- Purpose: hangs the pilot's camera of a small quadcopter on four soft mounts, so that rotor vibration does not reach the picture.
- All positions from the craft's centre, nose towards -y.
- Mounts: at (±18, -52) and (±9, -25), with 2.5 mm necks made for a plate 1.5 mm thick.
- Camera bracket: screwed on from below with two M2 at (±14.5, -36), into press nuts that need 3 mm holes. Its two cheeks rise through the plate's level. They are 23.6 mm across outside and reach back to y -37.5.
- The camera tilts between the cheeks and dips below the plate's level, ahead of y -44.
- A fixed column, 3.5 mm in diameter, stands at (0, -27). The plate floats and must not touch it.
- Nor may it touch two other neighbours at its own height: the struts of the propeller guards, whose nearest edges pass (±20.7, -54.6), and the control board, whose front edge lies at y -20.
- Load: 10 g hanging mass, 0.5 N at 5 g.
- 10,000 a year, dry rooms.

With only 0.5 N to carry, the plate is shaped by what it must avoid. A notch 24 mm wide, open to the front and ending at y -37, lets the cheeks and the tilting camera through. That leaves two legs running forward to the front mounts, which sit beside the camera's weight instead of behind it.

At the rear, an arc of 3.5 mm radius about the column's centre leaves a gap of 1.75 mm, enough for the plate to float. The bar between notch and arc is still 6.5 mm deep and ties the two sides together.

The mounts fix the thickness at 1.5 mm. Phenolic laminate, drilled and routed, suits such a light load and costs little. The mount ends have a 3 mm radius round 2.5 mm holes, so 1.75 mm of material remains. They cannot grow: the front ends pass the guards' struts with 0.7 mm to spare, the tightest gap to any fixed part, and the rear ends stop 2 mm short of the control board. The bracket nuts sit at the roots of the legs, where the plate is broad.

The part in FreeCAD (millimetres):

```python
"""Gimbal plate."""

import math

import FreeCAD as App
import Part
from FreeCAD import Vector

GIMBAL_T = 1.5
END_COLUMN_Y = 27
PRESS_NUT_HOLE = 3
BALL_FRONT = (18, -52)
BALL_REAR = (9, -25)
BALLS = [(side * x, y) for x, y in (BALL_FRONT, BALL_REAR) for side in (-1, 1)]
BALL_NECK = 2.5
BRACKET_NUT = (14.5, -36)
GIMBAL_NOTCH_Y = -37


def belt(circles):
    """The face inside an anticlockwise run of circles (x, y, r) joined by tangents; r < 0 is an inside corner."""
    normals = [math.atan2(y1 - y0, x1 - x0)
               - math.acos(max(-1, min(1, (r0 - r1) / math.hypot(x1 - x0, y1 - y0))))
               for (x0, y0, r0), (x1, y1, r1) in zip(circles, circles[1:] + circles[:1])]

    def on(circle, angle):
        x, y, r = circle
        return Vector(x + r * math.cos(angle), y + r * math.sin(angle), 0)

    edges = []
    for k, circle in enumerate(circles):
        come, go = normals[k - 1], normals[k]
        turn = (go - come) % (2 * math.pi) if circle[2] > 0 else -((come - go) % (2 * math.pi))
        edges.append(Part.Arc(on(circle, come), on(circle, come + turn / 2), on(circle, go)).toShape())
        start, end = on(circle, go), on(circles[(k + 1) % len(circles)], go)
        if (end - start).Length > 1e-4:
            edges.append(Part.LineSegment(start, end).toShape())
    return Part.Face(Part.Wire(edges))


def both_sides(half):
    """A right half and its mirror image, as one anticlockwise run."""
    return half + [(-x, *rest) for x, *rest in reversed(half) if x]


def pair(x, y):
    return [(-x, y), (x, y)]


half = [(11, GIMBAL_NOTCH_Y - 1, -1), (14, -43.5, 2), (*BALL_FRONT, 3), (16.5, -35.5, 3.2), (*BALL_REAR, 3), (0, -END_COLUMN_Y, -3.5)]  # the half at +x
plate = belt(both_sides(half)).extrude(Vector(0, 0, GIMBAL_T))
holes = [Part.makeCylinder(BALL_NECK / 2, GIMBAL_T, Vector(x, y, 0)) for x, y in BALLS]
holes += [Part.makeCylinder(PRESS_NUT_HOLE / 2, GIMBAL_T, Vector(x, y, 0)) for x, y in pair(*BRACKET_NUT)]

result = plate.cut(holes)
Part.show(result)
```
